Electrical tub behind a slope mower; it carries 10 kg and keeps out grass and spray. y is rearward, z from the ground, x left of centre.

- Front: bulkhead, rear face y 665. Floor on a cross tube, z 268, y 665–705.
- Lid: 565 wide inside its lips; underside at z 441.5 back to y 729, then falling at 31°, with 3 mm foam to be squeezed to 2. Its rear flange ends at z 345, y 836, and leaves a 2 mm seam about the hinge line, z 344; a foam tee stuck inside the tub's rear wall fills it.
- Hinge nuts M5 (6.4 holes): x ±155 and ±185, z 329.
- Catch pin 6 mm: right side, y 692, z 424.
- Filters 80 mm square on both sides, a fan behind the left: M4 on a 71.5 square, centred y 718, z 374.
- Floor: M6 at x −264, −40, y 775; M5 at x −4, 110, y 770; x 1, 59, y 713; x 131, 249, y 739 and 809.

500 a year.

One sheet of 1.5 mm S235 makes floor, both sides and rear wall with three bends; the bulkhead supplies the fourth wall. Of its own seams only the two rear corners are welded, and a 0.5 mm gap there lets the flanges close before the bead goes in.

The tub is 560 wide, so the lid overhangs it. Its side edges follow the lid 2 mm below the sheet, level at z 439.5 and then down at 31°, and press into the foam. The rear wall stops at z 343, 1 mm under the hinge line, and the lid's own flange comes down to z 345. The foam tee fills the 2 mm between them.

Each side has three rings of curved slots, 5 mm wide, left standing on a cross. They pass about 1,900 mm² of air and hold back coarse cuttings ahead of the filter. The fan's screw holes surround them.

The floor has plain clearance holes, so what is screwed to it bolts through with a nut below. The long cut edges are broken by 0.3 for the paint.

The model, in FreeCAD:

```python
"""Box. Floor, sides and rear wall, welded at the corners."""

import math
import FreeCAD as App
import Part
from FreeCAD import Vector

SIDES = (1, -1)  # left, right
CLEAR = {3: 3.4, 4: 4.5, 5: 5.5, 6: 6.6, 8: 9, 10: 11, 16: 17}  # clearance holes by thread
CORNER_GAP = 0.5  # between two flanges that are welded to a corner
EDGE_BREAK = 0.3  # the sheet pieces that are too large to tumble are brushed on both sides after the laser
BULKHEAD_Y, BULKHEAD_T = 663, 2
BOX_Y = BULKHEAD_Y + BULKHEAD_T
BOX_HALF, BOX_T, BOX_BOTTOM, BOX_TOP, BOX_REAR = 280, 1.5, 268, 443, 836
LID_KNEE = 729
LID_SLOPE = 31
HINGE_Z = 344
HINGE_X = 170
SEAL_GAP = 2
CATCH_AT = (692, 424)
CATCH_PIN_D = 6
VENT_AT, VENT_RINGS, VENT_SLOT = (718, 374), (13, 23, 33), 5
BATTERY = (98, 151, 95)
BATTERY_X = (-201, -103)
STRAP_Y = 775
DIN_RAIL_AT = (53, 770)
DIN_RAIL_SCREWS = 114
DRIVER_AT, DRIVER_SCREWS = (190, 774), (118, 70)
RECEIVER_AT, RECEIVER_SCREWS = (30, 713), 58
CLINCH = {5: (6.4, 8.7, 2), 6: (8.7, 11, 4)}  # clinch nuts by thread: shank, body, height
HINGE_NUT_HOLE = CLINCH[5][0]
TORQUE_HINGE_PX = 30  # screw pitch across the pin
TORQUE_HINGE_PY = 30  # screw pitch along the pin
FAN_P = 71.5  # pitch of the four screw holes


def grid(about, pitch_x, pitch_y=None):
    """Two places in a row, or the four corners of a rectangle."""
    return [(about[0] + i * pitch_x / 2, about[1] + j * (pitch_y or 0) / 2) for j in ((-1, 1) if pitch_y else (0,)) for i in (-1, 1)]


STRAP_X = sum(BATTERY_X) / 2
STRAP_BOLTS = grid((STRAP_X, STRAP_Y), 2 * BATTERY[0] + 28)
FAN_SCREWS = grid(VENT_AT, FAN_P, FAN_P)
HINGE_SCREW_X = [s * HINGE_X + i * TORQUE_HINGE_PY / 2 for s in SIDES for i in (-1, 1)]


def outline(*corners):
    """A face through corners (x, y), or (x, y, radius) where the corner is rounded."""
    points, ends, edges = [Vector(c[0], c[1], 0) for c in corners], [], []
    for k, corner in enumerate(corners):
        here = points[k]
        if len(corner) < 3:
            ends.append((here,))
            continue
        back = (points[k - 1] - here).normalize()
        ahead = (points[(k + 1) % len(points)] - here).normalize()
        middle = (back + ahead).normalize()
        radius, half_angle = corner[2], back.getAngle(ahead) / 2
        ends.append((
            here + back * (radius / math.tan(half_angle)),
            here + middle * (radius / math.sin(half_angle) - radius),
            here + ahead * (radius / math.tan(half_angle)),
        ))
    for k, end_points in enumerate(ends):
        if (end_points[0] - ends[k - 1][-1]).Length > 1e-6:
            edges.append(Part.LineSegment(ends[k - 1][-1], end_points[0]).toShape())
        if len(end_points) > 1:
            edges.append(Part.Arc(*end_points).toShape())
    return Part.Face(Part.Wire(edges))


def holes(places, d, z=0):
    """Cutters for round holes through a sheet that lies at height z."""
    return [Part.makeCylinder(d / 2, 3 * BOX_T, Vector(x, y, z - BOX_T)) for x, y in places]


def fold(start, end, t):
    """A bend up along an edge of the floor, which runs anticlockwise seen from above."""
    up = Vector(0, 0, t)
    section = Part.Face(Part.makePolygon([start, end, end + up, start + up, start]))
    return section.revolve(start + up * 2, start - end, 90)


def break_edges(sheet, t, width, shortest=5):
    """Chamfers the cut edges of the sheet piece, on both sides; round holes, and reliefs up to so many thicknesses long, stay square."""
    rims = [face for face in sheet.Faces if abs(face.Area - t * (sum(edge.Length for edge in face.Edges) / 2 - t)) < 0.01]
    return sheet.makeChamfer(width, [edge for face in rims for edge in face.Edges if edge.Length > shortest * t + 0.01])


def vent_slots():
    """Rings of curved slots, left standing on a cross."""
    depth, base = 3 * BOX_T, Vector(0, 0, -BOX_T)
    rings = [Part.makeCylinder(r + VENT_SLOT / 2, depth, base).cut(Part.makeCylinder(r - VENT_SLOT / 2, depth, base)) for r in VENT_RINGS]
    cross = [
        Part.makeBox(100, VENT_SLOT, 3 * depth, Vector(-50, -VENT_SLOT / 2, -depth)),
        Part.makeBox(VENT_SLOT, 100, 3 * depth, Vector(-VENT_SLOT / 2, -50, -depth)),
    ]
    slots = [slot for ring in rings for slot in ring.cut(cross).Solids]
    return [slot.rotated(Vector(0, 0, 0), Vector(0, 0, 1), 45) for slot in slots]


t, bend = BOX_T, BOX_BOTTOM + 2 * BOX_T
half, rear, top, end = BOX_HALF - 2 * t, BOX_REAR - 2 * t, BOX_TOP - t - SEAL_GAP, BOX_REAR - t - CORNER_GAP
side = [(BOX_Y, bend), (rear - t, bend), (rear - t, bend + t), (end, bend + t), (end, top - (end - LID_KNEE) * math.tan(math.radians(LID_SLOPE)), 3), (LID_KNEE, top, 3), (BOX_Y, top)]
vent = [slot.translated(Vector(VENT_AT[0], VENT_AT[1], 0)) for slot in vent_slots()]

# floor
floor = Part.makeBox(2 * half, rear - BOX_Y, t, Vector(-half, BOX_Y, BOX_BOTTOM))
floor = floor.cut(
    holes(STRAP_BOLTS, CLEAR[6], BOX_BOTTOM)
    + holes(grid(DIN_RAIL_AT, DIN_RAIL_SCREWS) + grid(DRIVER_AT, *DRIVER_SCREWS) + grid(RECEIVER_AT, RECEIVER_SCREWS), CLEAR[5], BOX_BOTTOM)
)

# rear wall, drawn in x and z; it widens after its bend, to meet the sides in welded corners
right = [(half - t, bend), (half - t, bend + t), (BOX_HALF, bend + t), (BOX_HALF, HINGE_Z - SEAL_GAP / 2)]
wall = outline(*right, *[(-x, z) for x, z in right[::-1]]).extrude(Vector(0, 0, t))
wall = wall.cut(holes([(x, HINGE_Z - TORQUE_HINGE_PX / 2) for x in HINGE_SCREW_X], HINGE_NUT_HOLE))
upright = App.Placement(Vector(0, BOX_REAR, 0), App.Rotation(Vector(1, 0, 0), 90))
pieces = [
    fold(Vector(half - t, rear, BOX_BOTTOM), Vector(t - half, rear, BOX_BOTTOM), t),
    wall.transformed(upright.toMatrix()),
]

# sides, drawn in y and z
for s in SIDES:
    front_end, rear_end = Vector(s * half, BOX_Y, BOX_BOTTOM), Vector(s * half, rear - t, BOX_BOTTOM)
    pieces.append(fold(front_end, rear_end, t) if s > 0 else fold(rear_end, front_end, t))
    cutters = vent + holes(FAN_SCREWS, CLEAR[4])
    if s < 0:
        cutters = cutters + holes([CATCH_AT], CLEAR[CATCH_PIN_D])
    wall = outline(*side).extrude(Vector(0, 0, t)).cut(cutters)
    upright = App.Placement(Vector(BOX_HALF - t if s > 0 else -BOX_HALF, 0, 0), App.Rotation(Vector(1, 1, 1), 120))
    pieces.append(wall.transformed(upright.toMatrix()))

tub = floor.fuse(pieces).removeSplitter()
tub = break_edges(tub, t, EDGE_BREAK, shortest=3)  # the ends of the vents' slots too

result = tub
Part.show(result)
```
